Design the T-handle of a double-acting hand pump, which also routes its air. The datum is where the grips' axis crosses the rod's; heights are along the rod.

- Rod, 28 mm outside and 22 mm inside, ends at −17 mm. Inside it, a tube of 16 mm outside and 14 mm inside ends at −9 mm. Both are PVC.
- Air from the gap between them leaves by a front port. A rear port feeds the inner tube. The two must not mix.
- Either port takes the same hose connector: 21 mm collar, two lugs 6 mm wide and 4 mm long, 25.4 mm over their tips, centred 25 mm from the rod's axis. A rubber sleeve, 19 mm outside, 15 mm inside and 8.5 mm long, seals it, squeezed 1 mm against a floor 14 mm out.
- The pump's cap stops the hub at −43 mm.
- A plug snaps into the open end of each grip. Its skirt is 26 mm across and 10 mm long, with a hook on the underside, 3.5 mm wide, that lies 6.5 to 9 mm inside the end.

Loads: 250 N down on one grip, 250 N pull on the connector, air at 1 bar. Total width at most 250 mm. 50,000 a year.

This is one ABS injection moulding: stiff, and easily cemented to rod and tube. Four side cores hollow the grips and ports, and one core from below forms the socket and ducts.

The rod's socket is 26 mm deep. Above it, a room 25 mm across collects the compressed air and opens forwards. The inner tube is seated in a separate duct in the middle of that room, with a branch to the rear port, so a solid wall parts the two flows.

Each grip is 31 mm in diameter and about 79 mm long, with a 2.5 mm wall at the open end. The weak place is the 23 mm neck beside the hub. There, 250 N at mid-grip gives about 16 MPa, before counting the 3 mm gusset below it.

Each port has two keyways at 45 degrees. The lugs enter, turn past a 1.2 mm nib, and are pressed back by the sleeve into square pockets. The pockets are open windows, so the mould's two halves form them.

The model, in CadQuery:

```python
"""Handle."""

from math import acos, cos, radians, sin, tan
import cadquery as cq

WALL, DRAFT = 2.5, 0.6
PLAY = 0.4  # of hooks and lugs in their slots
CAP_Z = 356
CAP_H = 42
ROD_D = 28
SOCKET_L = 26
TUBE_D, TUBE_BORE = 16, 14
TUBE_SEAT_L, DUCT_D = 7, 19.2
CEMENT_GAP = 0.1
HANDLE_Z, HUB_D, HUB_TOP = 441, 34, 14
DISH_D, DISH_H = 29, 1.2  # the sunk top of the hub
GRIP_D, GRIP_FROM, GRIP_END = 31, 31, 110
NECK_D, NECK_X, RIM_D, RIM_L = 23, 19, 34, 5
GUSSET_X, GUSSET_Z, GUSSET_T = 31, -10, 3
PORT_D, PORT_END = 26, 32
KEEL_D, KEEL_SPREAD = 13, 17.6  # two swellings of each port, over its keyways
GRIP_BORE = 26
HOOK_AT = 6.5
HOOK_L = 2.5
HOOK_W = 3.5
HUB_BORE, HUB_CEILING, TUBE_TOP = 25, 10.5, -8
PORT_FLOOR, PORT_BORE, WINDOW_D, INLET_W = 14, 21.1, 15, 10.5
LUG_Y, LUG_W, LUG_L, LUG_TIP = 25, 6, 4, 12.7
LOCK_TURN, LOCK_PUSH, NIB = 45, 1.5, 1.2
SLEEVE_L = 8.5
SLEEVE_SQUEEZE = 1
HUB_FOOT = CAP_Z + CAP_H - HANDLE_Z
ROD_TOP = HUB_FOOT + SOCKET_L
CONNECTOR_Y = PORT_FLOOR + SLEEVE_L - SLEEVE_SQUEEZE


def lean(length):
    """What the draft takes off a side over this length."""
    return length * tan(radians(DRAFT))


def turned(*points):
    """Revolves an outline of (radius, z) about Z."""
    return cq.Workplane("XZ").polyline(points).close().revolve(360, (0, 0, 0), (0, 1, 0))


def twice(part):
    """The part and its twin, half a turn about Z away."""
    return part.union(part.rotate((0, 0, 0), (0, 0, 1), 180))


def rod_socket(mouth, way):
    """The plain socket in which an end of the rod is cemented."""
    r, floor = (ROD_D + CEMENT_GAP) / 2, mouth + way * SOCKET_L
    return turned((0, mouth), (r + 0.6, mouth), (r + lean(SOCKET_L - 1), mouth + way), (r, floor), (0, floor))


def tube_seat(floor, way):  # outline of the seat in which an end of the inner tube is cemented
    r, grip = TUBE_D / 2 + CEMENT_GAP, TUBE_SEAT_L - 1
    return [(TUBE_BORE / 2, floor), (r, floor), (r + lean(grip), floor + way * grip), (r + 0.4, floor + way * TUBE_SEAT_L)]


def grip_hollow():
    r, floor = GRIP_BORE / 2, HUB_BORE / 2 + WALL
    outline = (
        cq.Sketch()
        .polygon([(floor, 0), (GRIP_END, 0), (GRIP_END, r), (GRIP_FROM - 2, r - lean(GRIP_END - GRIP_FROM)),
                  (NECK_X + 1, NECK_D / 2 - 3), (floor, NECK_D / 2 - 3.2), (floor, 0)])
        .vertices("not(<Y or >X)")
        .fillet(1)
    )
    return cq.Workplane("XY").placeSketch(outline).revolve(360, (0, 0, 0), (1, 0, 0))


def port_bore():  # with two keyways for the lugs
    depth = PORT_END - PORT_FLOOR
    keyways = (
        cq.Workplane("XY", origin=(0, 0, depth))
        .transformed(rotate=(0, 0, LOCK_TURN))
        .rect(LUG_W + 2 * PLAY, 2 * (LUG_TIP + PLAY))
        .extrude(CONNECTOR_Y - PORT_END, taper=DRAFT)
    )
    return (
        turned((0, 0), (PORT_BORE / 2, 0), (PORT_BORE / 2 + lean(depth), depth), (0, depth))
        .union(keyways)
        .rotate((0, 0, 0), (1, 0, 0), 90)
        .translate((0, -PORT_FLOOR, 0))
    )


def hub_room():  # takes the air that comes up the rod
    return turned((0, ROD_TOP), (HUB_BORE / 2, ROD_TOP), (HUB_BORE / 2 - lean(HUB_CEILING - ROD_TOP), HUB_CEILING), (0, HUB_CEILING))


def duct_bore():  # seats the inner tube
    return turned((0, HUB_CEILING), (TUBE_BORE / 2 - lean(HUB_CEILING - TUBE_TOP), HUB_CEILING), *tube_seat(TUBE_TOP, -1),
                  (0, TUBE_TOP - TUBE_SEAT_L))


def front_window():  # from the hub's room to the outlet port
    return cq.Workplane("ZX", origin=(0, -PORT_FLOOR, 0)).circle(WINDOW_D / 2).extrude(PORT_FLOOR, taper=1)


def rear_window():  # from the inlet port to the duct
    slot = (
        cq.Workplane("XZ", origin=(0, PORT_FLOOR, 0))
        .center(0, TUBE_TOP + 1.5 + PORT_D / 2)
        .rect(INLET_W - 2 * 3, PORT_D - 2 * 3)
        .offset2D(3)
        .extrude(PORT_FLOOR, taper=1)
    )
    return (
        cq.Workplane("XZ", origin=(0, PORT_FLOOR, 0))
        .circle(WINDOW_D / 2)
        .extrude(PORT_FLOOR, taper=1)
        .intersect(slot)
    )


def port_body():  # a round port in one hull with its two keels
    r, keel, spread = PORT_D / 2, KEEL_D / 2, KEEL_SPREAD / 2
    touch = acos((r - keel) / spread)  # where the flats meet the rounds
    c, s = cos(touch), sin(touch)
    return (
        cq.Workplane("XZ")
        .transformed(rotate=(0, 0, 90 + LOCK_TURN))
        .moveTo(-r * c, r * s)
        .threePointArc((0, r), (r * c, r * s))
        .lineTo(spread + keel * c, keel * s)
        .threePointArc((spread + keel, 0), (spread + keel * c, -keel * s))
        .lineTo(r * c, -r * s)
        .threePointArc((0, -r), (-r * c, -r * s))
        .lineTo(-spread - keel * c, -keel * s)
        .threePointArc((-spread - keel, 0), (-spread - keel * c, keel * s))
        .close()
        .extrude(PORT_END)
    )


def lug_slot():  # a lug is pushed in, turned past the nib and pressed back into its pocket
    side, seat, back = (LUG_W + PLAY) / 2, LUG_L / 2, -LUG_L / 2 - LOCK_PUSH
    height = PORT_D / 3

    def outline(g):  # grown by g on every side
        return [(side + g, -back + g), (side + g, -seat - g), (-side - g, -seat - g), (-side - g, NIB - seat - g),
                (-LUG_W - 1 - g, NIB - seat - g), (-LUG_W - 1 - g, -back + g)]

    return (
        cq.Workplane("XY", origin=(0, -LUG_Y, PORT_BORE / 3))
        .polyline(outline(0)).close()
        .workplane(offset=height)
        .polyline(outline(lean(height))).close()
        .loft()
    )


hub, grip, duct, mouth, bridge = HUB_D / 2, GRIP_D / 2, DUCT_D / 2, TUBE_TOP - TUBE_SEAT_L, INLET_W / 2 + 1.5

# one grip, its gusset and one port
arm = (
    cq.Workplane("XY")
    .moveTo(GRIP_END, 0)
    .lineTo(GRIP_END, grip)
    .threePointArc((GRIP_END - RIM_L / 2, RIM_D / 2), (GRIP_END - RIM_L, grip))
    .lineTo(GRIP_FROM, grip)
    .tangentArcPoint((NECK_X, NECK_D / 2), relative=False)
    .lineTo(hub / 2, NECK_D / 2)
    .lineTo(hub / 2, 0)
    .close()
    .revolve(360, (0, 0, 0), (1, 0, 0))
)
gusset = (
    cq.Workplane("XY", origin=(hub / 2, 0, HUB_FOOT + 1))
    .rect(hub, GUSSET_T + 2 * lean(1))
    .workplane(offset=GUSSET_Z - HUB_FOOT - 1)
    .center((GUSSET_X - hub) / 2, 0)
    .rect(GUSSET_X, GUSSET_T + 2 * lean(GUSSET_Z - HUB_FOOT))
    .loft()
)
hook_window = (  # window for the plug's hook
    cq.Workplane("XY", origin=(GRIP_END - HOOK_AT - HOOK_L / 2, 0, -RIM_D / 2))
    .rect(HOOK_L + 2 * PLAY, HOOK_W + 2 * PLAY)
    .extrude(grip / 2, taper=1)
)
arm = arm.union(gusset).cut(hook_window).union(port_body())
for turn in (0, 180):
    arm = arm.cut(lug_slot().rotate((0, 0, 0), (0, 1, 0), turn))

handle = (
    turned((0, HUB_FOOT), (hub - lean(-HUB_FOOT), HUB_FOOT), (hub, 0), (hub - lean(HUB_TOP), HUB_TOP), (0, HUB_TOP))
    .edges(">Z")
    .fillet(0.8)
    .union(twice(arm))
    .cut(twice(grip_hollow()))
    .cut(twice(port_bore()))
    .cut(hub_room())
    .cut(front_window())
)

# inlet duct
inlet = turned((0, mouth), (duct, mouth), (duct + lean(HUB_CEILING - mouth), HUB_CEILING), (0, HUB_CEILING))
branch = (  # its branch to the rear port
    cq.Workplane("XZ")
    .polyline([(-bridge, TUBE_TOP - 0.5), (bridge, TUBE_TOP - 0.5), (bridge + 0.3, HUB_CEILING), (-bridge - 0.3, HUB_CEILING)])
    .close()
    .extrude(-HUB_BORE / 2 - 0.5)
    .edges("|Y")
    .edges("<Z")
    .fillet(4.5)
)
dish = cq.Workplane("XY", origin=(0, 0, HUB_TOP)).circle(DISH_D / 2).extrude(-DISH_H, taper=30)

handle = (
    handle.union(inlet)
    .union(branch)
    .cut(duct_bore())
    .cut(rear_window())
    .cut(rod_socket(HUB_FOOT, 1))
    .cut(dish)
)

result = handle
```
